A crawler's tether is anchored to a tail that swings between two fixed ears. Two of these pins form the hinge, one from each ear, and the tether's cores pass through them into the hull.

Measured along the hinge from the ear's inner face:

- Ear: aluminium 6061-T6, with a seat 15.97 mm across, 6.5 deep. The pin stays in it for good.
- Tail: stainless steel. Its 16 mm bore begins 0.2 away and is 22 long, shared with the opposite pin. At least 6 mm must stay free between the two pins' ends, where the cores turn off.
- Cores: they lie in a liner tube, 9.95 outside.
- Motion: 105 degrees, by hand or by the tether's pull, without maintenance.
- Load: half of a 1,500 N haul, so 750 N across each pin.
- 1 bar of gas inside and dirty water outside, at both the fixed and the moving joint.
- Quantity: 300 a year.

Phosphor bronze lets the pin be its own bearing in the stainless tail, with no bush to fit. It is turned from bar.

Its weak spot is the aluminium ear, which corrodes beside wet bronze, and the damage could creep along the press fit to the O-ring. The fixed end is therefore pressed in with jointing compound, which keeps water out of the seat. It is brushed on the 2.25 mm between the groove and the ear's face, which go in last, so the O-ring stays clean. What squeezes out is wiped off before the ear goes on the tail. The ear's bare face round the pin stays exposed and can still pit.

The fixed end is 16.00 mm, which presses into the ear with 0.03 of grip. The moving end is 15.95, for a running fit, and reaches 7.5 from the ear. With its opposite number in place, 7.4 mm stays open in the middle for the cores.

A 10 mm bore takes the liner. Each end has a groove for a 1.5 mm O-ring, so the press fit isn't relied on as a seal. The grooves leave the thinnest wall: 13.55 outside and 10 inside, or 66 mm². At 750 N that is 11 MPa in shear. Chamfers of 0.5 at both ends start the pin into its bores.

The model, in build123d:

```python
"""Tail pin."""

from functools import cache
from build123d import *

GROOVES = {1.5: (2, 1.2), 2: (2.7, 1.5)}  # O-ring cord: groove width and depth
LEAD_IN = 0.5
RUN = 0.05
TAIL_PIN_D, TAIL_PIN_BORE, TAIL_PIN_IN, TAIL_PIN_OUT = 16, 10, 6.5, 7.5  # length from the ear's inner face: into the ear (+z), and toward the tail (-z)


def half_section(points):
    """A half section through (diameter, z) corners; a third number chamfers that corner."""
    with BuildSketch(Plane.XZ) as section:
        Polygon(*[(p[0] / 2, p[1]) for p in points], align=None)
        for p in points:
            if len(p) > 2:
                chamfer(section.vertices().sort_by_distance((p[0] / 2, p[1]))[0], p[2])
    return section.sketch


def turned(*points, mode=Mode.ADD):
    revolve(half_section(points), Axis.Z, mode=mode)


def o_groove(d, middle, cord, play=0):
    """Corners of an O-ring groove in a diameter d, in rising z. It is shallower where the bore has much play."""
    width, depth = GROOVES[cord]
    root = d + play - 2 * depth
    return [(d, middle - width / 2), (root, middle - width / 2), (root, middle + width / 2), (d, middle + width / 2)]


TAIL_PIN_SEALS = (-TAIL_PIN_OUT / 2, TAIL_PIN_IN / 2)


@cache
def make_tail_pin():
    """Hollow journal, pressed into an ear, with an O-ring at each end. Origin in the ear's inner face.

    Jointing compound goes on the fixed end, between its groove and the ear's face, to keep water out of the aluminium seat.
    """
    journal = TAIL_PIN_D - RUN
    with BuildPart() as pin:
        turned((TAIL_PIN_BORE, -TAIL_PIN_OUT, LEAD_IN), (journal, -TAIL_PIN_OUT, LEAD_IN), *o_groove(journal, TAIL_PIN_SEALS[0], 1.5), (journal, 0),
               (TAIL_PIN_D, LEAD_IN), *o_groove(TAIL_PIN_D, TAIL_PIN_SEALS[1], 1.5), (TAIL_PIN_D, TAIL_PIN_IN, LEAD_IN), (TAIL_PIN_BORE, TAIL_PIN_IN, LEAD_IN))
    return pin.part


result = make_tail_pin()
```
